- Pivot axle of a camera crane's boom; one serves at the fulcrum and one at the nose. Datum: its middle.
- Boom: a welded cross tube with a bore of 15.25 mm and end faces 82 mm each side of the middle.
- Bearings: a 6202 (15 x 35 x 11 mm) against each end face, so their outer faces lie at 93 mm.
- Washers 20 mm across and 2 mm thick, with M10x20 button screws, close both ends. They must clamp the inner rings to the tube.
- Load: up to 4 kN on one bearing, from any side. The most comes at the fulcrum, when the boom's lock pin, 75 mm from the pivot, bears 300 N m.
- Slow swinging motion, outdoors in all weather.
- 120 a year.

The axle has two jobs: to carry 4 kN at a bearing, and to pull both inner rings tight against the cross tube. I turn it from 303 stainless, which cuts well and resists rust under the bearings.

It is a plain 14.98 mm bar, so the rings slide on by hand. Its length is 185 mm, 0.5 mm short of the bearing's face at each end. Without that gap the washers would seat on the axle and leave the rings loose.

Both ends are tapped M10, 21 mm deep, for screws that reach 17.5 mm into them. The bearing's middle stands only 5.5 mm outside the tube, so the bending is 4000 × 5.5 = 22 N m. In the section weakened by the thread that makes about 83 MPa. The screws stretch this section too, so I tighten them to only 10 N m, with thread lock: they then pull with about 5 kN, which over 98 mm² adds 51 MPa. The sum is 134 MPa, under the 190 MPa that annealed 303 bears before it yields. The 45 N m usual for an M10 screw of class 8.8 would add some 230 MPa and overstrain the axle. Chamfered ends lead it through the bearings.

The model, in OpenSCAD:

```openscad
// Axle.

$fn = 96;

PITCH = 1.5;  // M10
CHEEK_IN = 82;
PIVOT_BEARING = [15, 35, 11];  // 6202
eps = 0.01;

AXLE_END = CHEEK_IN + PIVOT_BEARING[2];
AXLE_THREAD = 21;
AXLE_SECTION = mirrored([[7.49, AXLE_END - 1.3], [7, AXLE_END - 0.5], [0, AXLE_END - 0.5]]);

// A hole down from z = 0.
module drill(d, depth) {
    translate([0, 0, -depth])
        cylinder(d = d, h = depth + eps);
}

// A blind thread, with its core hole two pitches deeper.
module tap(m, depth) {
    drill(m, depth);
    drill(m - PITCH, depth + 2 * PITCH);
}

// A turned section from the corners of its upper half.
function mirrored(corners) = concat(
    corners,
    [for (i = [len(corners) - 1 : -1 : 0]) [corners[i][0], -corners[i][1]]]
);

difference() {
    rotate_extrude()
        polygon(AXLE_SECTION);
    for (s = [0, 1])
        mirror([0, 0, s])
            translate([0, 0, AXLE_END - 0.5])
                tap(10, AXLE_THREAD);
}
```
